In a parts drawer, a belt carries parts out from under a heap. I need the fixed piece across the drawer that holds back the top of the heap and carries a rubber flap, 228 wide, on its front. The flap is clamped by two M5 screws at y ±100, in nuts welded on the piece's back.

Heights are above the belt, y from the drawer's middle. The belt is 216 wide. Nothing hard may cross the belt lower than 50 mm, for parts 40 mm high and for fingers. Sheet skirts along the walls end at 38.5. The walls' inner faces stand at y ±118 up to 43.5, then flare out to ±142 at 69.5. Behind the piece begins a hood 232 wide, with its top at 78.5. The drawer slides under a fixed cover whose edge is at 81.5. The belt can push the heap with up to 200 N. Two per cell, 60 a year.

The piece is a dam with a doorway under it. A flat blank of 2 mm 304 is enough, because it is welded to the walls and the hood behind it, and these carry the heap's push. It needs no bend.

The lower edge runs 51.5 mm above the belt. At both ends a 10 mm leg goes down to the skirts' tops, which sets the height for welding and leaves 216 mm clear between the legs, the belt's whole width. The outline then follows the walls and their flare out to ±142, so parts can't slip past at the sides. The top is level with the hood and passes 3 mm under the fixed cover.

Two 5.5 mm holes at y ±100 take the clamping screws, 9 mm above the lower edge. The flap is so held close to the edge over which it bends. Only its ends, which lap the legs by 6 mm each, bend lower down, over the legs' feet at 38.5, and are stiffer there. Laser cutting gives the whole shape in one pass.

The part in CadQuery (millimetres):

```python
"""Gate bridge."""

import cadquery as cq

BOTH = (-1, 1)
CLEAR = {3: 3.4, 4: 4.5, 5: 5.5, 6: 6.6, 8: 9, 10: 11, 16: 17.5}  # ISO 273 medium
PANEL_T = 2
STORE_HALF = 120
STORE_Z = (860, 982)
FLARE_X = 1430
FLARE = (24, 26)
ROLLER_D = 50
ROLLER_Z = 912
BELT_T = 1.5
BELT_TOP = ROLLER_Z + ROLLER_D / 2 + BELT_T
GUIDE_Z = (BELT_TOP + 1.5, STORE_Z[1] - 5)
GATE_X = FLARE_X + PANEL_T
GATE_OPENING = 51
GATE_EDGE = BELT_TOP + GATE_OPENING + 0.5
GATE_BAR_H, GATE_BOLT_Y, GATE_LEG = 18, 100, 10
GATE_BOLT_Z = GATE_EDGE + GATE_BAR_H / 2
HOOD_Z = (969, 1017)


def symmetric(half):
    """Corners, and their images on the other side of the second axis."""
    return half + [(-u, v) for u, v in half[::-1]]


STORE_IN = STORE_HALF - PANEL_T


def make_gate_bridge():
    """Stands on the skirts along the walls, between the flares, and dams the top of the heap.
    Here z counts from the floor under the cell, and the belt's top lies at z 938.5"""
    leg, wing, knee = STORE_IN - GATE_LEG, STORE_IN + FLARE[0], STORE_Z[1]
    half = [(leg, GATE_EDGE), (leg, GUIDE_Z[1]), (STORE_IN, GUIDE_Z[1]), (STORE_IN, knee), (wing, knee + FLARE[1]), (wing, HOOD_Z[1])]
    opening_corners = cq.selectors.BoxSelector(
        (FLARE_X - 1, -leg - 1, GATE_EDGE - 1), (GATE_X + 1, leg + 1, GATE_EDGE + 1)
    )
    bridge = (
        cq.Workplane("YZ", origin=(FLARE_X, 0, 0))
        .polyline(symmetric(half))
        .close()
        .extrude(PANEL_T)
        .edges("|X")
        .edges(opening_corners)
        .fillet(3)
        .edges("|X")
        .edges(">Z")
        .fillet(4)
    )
    bolt_holes = (
        cq.Workplane("YZ", origin=(FLARE_X, 0, 0))
        .pushPoints([(s * GATE_BOLT_Y, GATE_BOLT_Z) for s in BOTH])
        .circle(CLEAR[5] / 2)
        .extrude(PANEL_T)
    )
    return bridge.cut(bolt_holes)


result = make_gate_bridge()
```
